- Closes the electronics bay of a delivery drone and carries sensors; 2,000 a year.
- Datum, mm: x from the centre plane, y aft, z up from the hull's rim.
- Rim: 142 wide, y -163 to 97, with a 1.5 gasket to squeeze to 1. Hull bosses end at (±45, 85, 8). In front, the visor's lip presses down at z 4. The rim's gasket leaves out the middle 120 there; the visor's own gasket seals against the roof's front face, y -163, z 1 to 4.
- Each side, z 13: 10 mm lenses at y -65 and 31, a 28 x 14 ranger at -17. Their bar screws up at (±56.7, -46 and 12, 24).
- Upward lenses at (±24, 84); bar screws (±10, 84, 24).
- Hub screws (0, -109 and -35, 25.4), compass screws (±13, 4, 25.4).
- On top: 12 mm beacon (0, 33) and button (0, 66), 8 mm port (-43, 10), M3 for a tracker (-47, -98 and -52) and a clip (15, -106).
- Lets cooling air in; IP55.

A shell with this many openings and bosses, 2,000 times a year, is a moulding: PC-ABS V0, 1.6 mm thick, with half a degree of draft. The lenses, rangers and air inlets at the sides lie across the mould's pull, so two slides form those openings.

The front ends in a ledge at z 4 that the visor's lip holds down, so only the rear needs screws. Their two heads sit in wells that reach down to the hull's bosses, which keeps the screws short. These wells are 20 mm deep and hold rain over screw holes that open inside the gasket, so for IP55 a rubber washer, 6 x 3 x 1, goes under each head. With it, a screw 2.9 x 9.5 still reaches about 7 mm into the boss. The rim stops at z 1 and so squeezes the gasket by a third.

Ten small bosses hang from the top for the bars, the hub and the compass, each ending at its part's height. Air enters through three slots in each side wall, at y 58 and z 13; a mesh is stuck over them from outside, in a recess 0.4 mm deep. There water runs off. In wells in the top, 4.5 mm deep and without a drain, rain would stand on the mesh, and either shut off the air or seep into the bay. A panel raised by 2 mm takes the tracker's screws, the clip and the beacon.

The part in build123d (millimetres):

```python
"""Roof. Here z is 495 more than in the brief: the hull's rim lies at HULL_TOP."""

import functools
import math
from build123d import *

CUT, KEEP = Mode.SUBTRACT, Mode.INTERSECT
SIDES = (1, -1)
CLEAR = {2.2: 2.5, 2.5: 2.9, 2.9: 3.2, 3: 3.4, 4: 4.5, 5: 5.5}  # clearance holes
PILOT = {2.2: 1.8, 2.9: 2.3}  # holes for thread-forming screws
WALL = 1.6
DRAFT = 0.5
INSIDE_R = 0.8
HALF = 71
NOSE = -163
BAY_TOP = 493
ROOF_REAR, ROOF_TOP, ROOF_LEDGE, BODY_R = 97, 525, 499, 8
PANEL_HALF, PANEL_Y, PANEL_RISE, PANEL_GROOVE = 52, (-126, 44), 2, ((45, 49), (-16, 18))
CEILING = 2
HULL_TOP = BAY_TOP + CEILING
ROOF_RIM = HULL_TOP + 1
ROOF_SCREWS = [(side * 45, 85) for side in SIDES]
ROOF_BOSS = 503
SIDE_BASE, SIDE_EYE_Y, SIDE_EYE_Z = 96, -17, 508
UP_BASE, UP_EYE_Y, BEACON_AT, BUTTON_AT, VENT_AT, VENT_RECESS = 48, 84, (0, 33), (0, 66), (58, 508), (22, 12)  # the air inlets in (y, z)
CLIP_AT = (15, -106)
EYE_BAR = 1.5
EYE_SEAT = 7.5
SEAL_GAP = 3.7
SMALL_BOSS = 5
PILOT_FLOOR = 0.9
TOP_BAR = (UP_BASE + 17, 17)
SIDE_TAB_X = 29
SIDE_TAB_SCREW = 7.5
TOP_BAR_SCREW = 10
ROOF_HUB = (0, -72)
COMPASS_AT = (0, 4)  # midway between the packs, where the sideways fields of their currents cancel
LINK_X = -47
LINK_SCREWS_Y = (-98, -52)
ROOF_PORT = (-43, 10)
HUB_WIDTH = 20
HUB_HEIGHT = 5
HUB_PITCH = 10
ROOF_PORTS = 12
COMPASS = (20, 20, 5)
EAR_REACH = 3


def shifted(at, points):
    return [(at[0] + u, at[1] + v) for u, v in points]


def spot(frame, x=0, y=0, z=0):
    return tuple(round(v, 4) for v in (frame * Pos(x, y, z)).position)


def facing(at, z_dir, x_dir=None):
    return Location(Plane(origin=at, x_dir=x_dir, z_dir=z_dir))


def outline(points, plane=Plane.XY):
    """A face through points (u, v) or (u, v, corner radius)."""
    with BuildSketch(plane) as sketch:
        with BuildLine():
            Polyline(*[p[:2] for p in points], close=True)
        make_face()
        for point in points:
            if len(point) > 2:
                fillet(sketch.vertices().sort_by_distance((*point[:2], 0))[0], point[2])
    return sketch.sketch


def prism(points, axis, start, end, mode=Mode.ADD):
    """An outline in (y, z), (x, z) or (x, y), extruded along X, Y or Z."""
    plane, direction = {"X": (Plane.YZ.offset(start), (1, 0, 0)), "Y": (Plane.XZ.offset(-start), (0, 1, 0)), "Z": (Plane.XY.offset(start), (0, 0, 1))}[axis]
    extrude(outline(points, plane), amount=end - start, dir=direction, mode=mode)


def slab(x, y, z, r=0, axis="Z", mode=Mode.ADD):
    """A block between two values on each axis; the edges along axis have the radius r."""
    u, v, w = {"X": (y, z, x), "Y": (x, z, y), "Z": (x, y, z)}[axis]
    prism([(a, b, r) if r else (a, b) for a, b in ((u[0], v[0]), (u[1], v[0]), (u[1], v[1]), (u[0], v[1]))], axis, *w, mode)


def span(middle, size):
    return middle - size / 2, middle + size / 2


def rods(d, points, axis, start, end, mode=Mode.ADD):
    """Round bosses or holes along an axis."""
    middle = (start + end) / 2
    with Locations(*[{"X": (middle, u, v), "Y": (u, middle, v), "Z": (u, v, middle)}[axis] for u, v in points]):
        Cylinder(d / 2, abs(end - start), rotation={"X": (0, 90, 0), "Y": (90, 0, 0), "Z": (0, 0, 0)}[axis], mode=mode)


def holes(d, points, axis, start, end):
    rods(d, points, axis, start, end, CUT)


def through(sketch, start, end, mode=Mode.ADD):
    extrude(Pos(0, 0, start) * sketch, amount=end - start, dir=(0, 0, 1), mode=mode)


def drafted(sketch, axis, wide, narrow, true=None, mode=Mode.ADD, angle=DRAFT):
    """A moulded feature that narrows from wide to narrow along X, Y or Z; the sketch gives its size at true, or else at narrow."""
    plane, sense = {"X": (Plane.YZ, 1), "Y": (Plane.XZ, -1), "Z": (Plane.XY, 1)}[axis]
    pull = plane.z_dir * sense * math.copysign(1, narrow - wide)
    for face in (plane.offset(sense * wide) * sketch).faces():
        body = Solid.extrude(face, pull * abs(narrow - wide))
        walls = [wall for wall in body.faces() if abs(wall.normal_at().dot(pull)) < 0.5]
        add(body.draft(walls, Plane(plane.offset(sense * (narrow if true is None else true)).origin, z_dir=pull), angle), mode=mode)


def patch(u, v, r=0):
    """A rectangle between two values on each axis."""
    return outline([(a, b, r) if r else (a, b) for a, b in ((u[0], v[0]), (u[1], v[0]), (u[1], v[1]), (u[0], v[1]))])


def discs(d, points):
    with BuildSketch() as sketch:
        with Locations(*points):
            Circle(d / 2)
    return sketch.sketch


def twins(reach, v=0):
    """Two points, one on each side."""
    return [(side * reach, v) for side in SIDES]


def roof_side(inset=0.0, bottom=BAY_TOP):
    """The roof seen from the side."""
    return [(-155 + inset * 1.3, bottom), (-155 + inset * 1.3, ROOF_LEDGE), (-134 + inset * 0.5, ROOF_TOP - inset, 45 - inset), (ROOF_REAR + 5, ROOF_TOP - inset), (ROOF_REAR + 5, bottom)]


CAMERA_LENS = (10, 7)
RANGER_NOSE = (28, 14, 7)


def eye_holes(base, ranger, play):
    """The openings for a stereo pair, and for the range sensor between them."""
    with BuildSketch() as sketch:
        add(discs(CAMERA_LENS[0] + play, twins(base / 2)))
        if ranger:
            SlotOverall(RANGER_NOSE[0] + play, RANGER_NOSE[1] + play)
    return sketch.sketch


def small_bosses(points, skin, top):
    """Bosses for 2.2 screws, from a shell whose outer face lies at the height skin."""
    floor = skin + math.copysign(PILOT_FLOOR, top - skin)
    drafted(discs(SMALL_BOSS, points), "Z", floor, top)
    holes(PILOT[2.2], points, "Z", floor, top)


def hub_size(ports):
    return ports * HUB_PITCH / 2 + 8, HUB_WIDTH, HUB_HEIGHT


def ears(size):
    return twins(size[0] / 2 + EAR_REACH)


def roof_plan(inset=0.0, front=NOSE):
    return patch(span(0, 2 * (HALF - inset)), (front, ROOF_REAR - inset), BODY_R - inset)


def roof_wells(grow=0.0):
    """For the heads of the two screws."""
    with BuildPart() as wells:
        drafted(discs(6.5 + 2 * grow, ROOF_SCREWS), "Z", ROOF_TOP - grow / 2, ROOF_BOSS + WALL - grow)
    return wells.part


def side_eyes(side):
    """On the inner face of a side bar, with y upward."""
    return facing((side * (HALF - WALL - SEAL_GAP - EYE_BAR), SIDE_EYE_Y, SIDE_EYE_Z), (side, 0, 0), (0, side, 0))


SIDE_BAR_SCREWS = [spot(side_eyes(side), x, 0, -SIDE_TAB_SCREW)[:2] for side in SIDES for x, _ in twins(SIDE_TAB_X)]
ROOF_BAR_SCREWS = SIDE_BAR_SCREWS + twins(TOP_BAR_SCREW, UP_EYE_Y)
ROOF_HUB_SCREWS = shifted(ROOF_HUB, [(y, x) for x, y in ears(hub_size(ROOF_PORTS))]) + shifted(COMPASS_AT, ears(COMPASS))


@functools.cache
def make_roof():
    panel, land = ROOF_TOP + PANEL_RISE, ROOF_TOP - EYE_SEAT + EYE_BAR + SEAL_GAP
    with BuildPart() as roof:
        prism(roof_side(), "X", -HALF - 1, HALF + 1)
        drafted(roof_plan(front=NOSE - 20), "Z", BAY_TOP, panel, ROOF_RIM, KEEP)
        fillet([e for e in roof.edges() if e.bounding_box().min.Z > ROOF_LEDGE - 0.1], 3.5)
        split(bisect_by=Plane.XY.offset(ROOF_RIM))
        drafted(roof_plan(), "Z", ROOF_RIM, ROOF_LEDGE, ROOF_RIM)  # the ledge under the visor's lip
        add(roof_panel())
        fillet(roof.edges(Select.NEW), INSIDE_R)
        add(roof_room(), mode=CUT)
        add(roof_wells(WALL))
        add(roof_wells(), mode=CUT)
        holes(CLEAR[2.9], ROOF_SCREWS, "Z", ROOF_BOSS, ROOF_BOSS + WALL)  # sealed by a rubber washer under each head
        for side in SIDES:
            extrude(side_eyes(side) * eye_holes(SIDE_BASE, True, 0.4), amount=10, mode=CUT)
            holes(12, shifted((SIDE_EYE_Y, SIDE_EYE_Z), twins(SIDE_BASE / 2)), "X", side * (HALF - 0.4), side * HALF)
            slab(span(side * HALF, 1), span(VENT_AT[0], VENT_RECESS[0]), span(VENT_AT[1], VENT_RECESS[1]), 2, "X", CUT)  # for the air inlet's mesh
            for k in (-1, 0, 1):  # the air inlet's slots
                slab(span(side * HALF, 8), span(VENT_AT[0] + 6.5 * k, 4), span(VENT_AT[1], 10), 1.5, "X", CUT)
        slab(span(0, TOP_BAR[0] + 1), span(UP_EYE_Y, TOP_BAR[1] + 1), (land, ROOF_TOP - 1), 3)
        through(Pos(0, UP_EYE_Y) * eye_holes(UP_BASE, False, 0.4), land, ROOF_TOP, CUT)
        holes(13, twins(UP_BASE / 2, UP_EYE_Y), "Z", ROOF_TOP - 0.6, ROOF_TOP)
        small_bosses(ROOF_BAR_SCREWS, ROOF_TOP, ROOF_TOP - EYE_SEAT + EYE_BAR)
        small_bosses(ROOF_HUB_SCREWS, panel, panel - WALL - HUB_HEIGHT)
        holes(12.2, [BEACON_AT, BUTTON_AT], "Z", ROOF_TOP - 5, panel)
        holes(8.2, [ROOF_PORT], "Z", ROOF_TOP - 5, panel)
        slab(*PANEL_GROOVE, (panel - 0.5, panel), 1.9, mode=CUT)
        holes(CLEAR[3], [(LINK_X, y) for y in LINK_SCREWS_Y] + [CLIP_AT], "Z", ROOF_TOP - 5, panel)
    return roof.part


def roof_panel(inset=0.0):
    with BuildPart() as panel:
        prism(roof_side(inset - PANEL_RISE, ROOF_LEDGE - 2), "X", -HALF, HALF)
        slab(span(0, 2 * (PANEL_HALF - inset)), (PANEL_Y[0] + inset, PANEL_Y[1] - inset), (ROOF_LEDGE + 5, ROOF_TOP + 5), 9 - inset, mode=KEEP)
        fillet([edge for edge in panel.edges() if edge.bounding_box().min.Z > ROOF_LEDGE + 6], INSIDE_R)
    return panel.part


def roof_room(inset=WALL):
    with BuildPart() as room:
        prism(roof_side(inset), "X", -HALF, HALF)
        drafted(roof_plan(inset, NOSE - 20), "Z", BAY_TOP, ROOF_TOP, ROOF_RIM, KEEP)
        fillet([e for e in room.edges() if e.bounding_box().min.Z > ROOF_LEDGE - 0.1], 3.5 - inset)
        add(roof_panel(inset))
    return room.part


result = make_roof()
```
